This lever is the spring that lets a crimping tool finish its stroke on thick and thin wires alike. It lies in the fixed handle, side by side with an identical one, in a 6.3 mm gap between two steel plates. Datum is the centre of a link's 7.4 mm round end, with y toward the tool's head. The link comes from a joint on the left, 10° to 24° above the x axis, and at full squeeze on the largest wire thrusts to the right and 20° downward. Its neck, about 4.5 mm wide, leaves the round end to the left and more level, between 3° above and 12° below the x axis. Each lever takes 1.45 kN on the largest wire and 1.85 kN on a solid object. It must also keep the round end from pulling out when the tool springs open. Two 5.6 mm pins at (13.6, -51.8) and (20.6, -91.7) hold the lever; there the handle is 14 and 10 mm deep. Lever and handle together should give about 1.3 mm for each kN in the link, without lasting set. We need 100,000 a year.

The lever has to store much energy in a narrow handle, so every part of its length should work. I make it a tapered beam, deepest at the first pin, where bending peaks, and slimmer toward the link.

Where it is 9.4 mm deep, the largest wire's thrust acts on a 30 mm arm: 1450 × 30 × 6 / (3 × 9.4²) = 985 MPa. On a solid object this rises to 1260 MPa, and direct load, curved edges and the lever's own bend add to both. I therefore use 42CrMo4 at 50 HRC, which yields near 1500 MPa.

Two 3 mm levers fill 6 mm of the gap, and at that thickness the profile can be stamped. The edges have large radii and should be fine blanked and shot peened, because fatigue starts there.

The socket is 7.6 mm across, with its clearance on the unloaded side. Its rounded lips stand 6.5 mm apart, so the round end goes in from the side but can't be pulled out.

The model, in FreeCAD:

```python
"""Spring lever."""

from math import atan2, cos, degrees, radians, sin, tan

import FreeCAD as App
import Part
from FreeCAD import Vector


def polar(r, angle, centre=(0, 0)):
    return centre[0] + r * cos(radians(angle)), centre[1] + r * sin(radians(angle))


def on(place, corners):
    """Corners that are given in a placed frame, in the plan."""
    return [(*tuple(place.multVec(Vector(x, y, 0)))[:2], *r) for x, y, *r in corners]


def about(origin, corners):
    """Corners of the plan, seen from a piece's own origin."""
    return [(x - origin[0], y - origin[1], *r) for x, y, *r in corners]


LEVER_T = 3
LOOSE = 0.2
LEVER_PIN = (5.6, 5, 5.6)
SOCKET = (9, -44.5)
BALL_R = 3.7
FIXED_GRIP = App.Placement(Vector(4.2, -56.3, 0), App.Rotation(Vector(0, 0, 1), -90 + 12.6))
LEVER = [(-16.5, 2), (-16.5, 8.8, 5), (-12.2, 14.2, 5), (-5.5, 14.2, 4), (0, 8.2, 8), (18, 12.2, 150), (43, 15.9, 25), (76, 9.6, 15), (82, 12, 4),
         (88.2, 11.6, 3.5), (88.2, 3, 3.5), (82, 2.8, 10), (76, 4, 15), (56, 3.9, 150), (43, 3.1, 40), (26, 4.4, 150), (6, 2.7, 15), (-8, -3.1)]
MOUTH_ANGLES = (125, 226)
SOCKET_MOUTH, LIP_R = [(0, 0), polar(12, MOUTH_ANGLES[0]), polar(16, 155), polar(14, MOUTH_ANGLES[1])], 0.8
SOCKET_LAG = polar(LOOSE / 2 - 0.01, 160)  # the socket's clearance lies on its idle side
FULCRUM, TAIL_PIN = (43, 9.2), (83.5, 7.4)
LEVER_PINS = on(FIXED_GRIP, [FULCRUM, TAIL_PIN])


def outline(corners):
    """A closed wire through corners (x, y) or (x, y, radius), the first one sharp."""
    points = [Vector(c[0], c[1], 0) for c in corners]
    edges = []
    last = points[0]
    for i in range(1, len(corners)):
        corner = points[i]
        if len(corners[i]) == 2:
            edges.append(Part.LineSegment(last, corner).toShape())
            last = corner
            continue
        r = corners[i][2]
        back = (points[i - 1] - corner).normalize()
        ahead = (points[(i + 1) % len(points)] - corner).normalize()
        half = back.getAngle(ahead) / 2
        start = corner + back * (r / tan(half))
        middle = corner + (back + ahead).normalize() * (r / sin(half) - r)
        end = corner + ahead * (r / tan(half))
        edges.append(Part.LineSegment(last, start).toShape())
        edges.append(Part.Arc(start, middle, end).toShape())
        last = end
    edges.append(Part.LineSegment(last, points[0]).toShape())
    return Part.Wire(edges)


def upright(edge):
    return abs(edge.tangentAt(edge.FirstParameter).z) > 0.999


def on_lip(edge):
    """Whether an upright edge lies on one of the two sides of the socket's mouth."""
    c = edge.CenterOfMass
    return round(degrees(atan2(c.y, c.x)) % 360, 3) in MOUTH_ANGLES


up = Vector(0, 0, LEVER_T)
lag = Vector(*SOCKET_LAG, 0)

# turned so that the cylinder's seam falls in the mouth
socket = Part.makeCylinder(BALL_R + LOOSE / 2, LEVER_T, lag).rotated(lag, Vector(0, 0, 1), 180)
mouth = Part.Face(Part.makePolygon([Vector(x, y, 0) for x, y in SOCKET_MOUTH + SOCKET_MOUTH[:1]])).extrude(up)

lever = Part.Face(outline(about(SOCKET, on(FIXED_GRIP, LEVER)))).extrude(up)
lever = lever.cut(socket).cut(mouth)
lever = lever.makeFillet(LIP_R, [e for e in lever.Edges if upright(e) and on_lip(e)])
for x, y in about(SOCKET, LEVER_PINS):
    lever = lever.cut(Part.makeCylinder(LEVER_PIN[2] / 2, LEVER_T, Vector(x, y, 0)))

result = lever
Part.show(result)
```
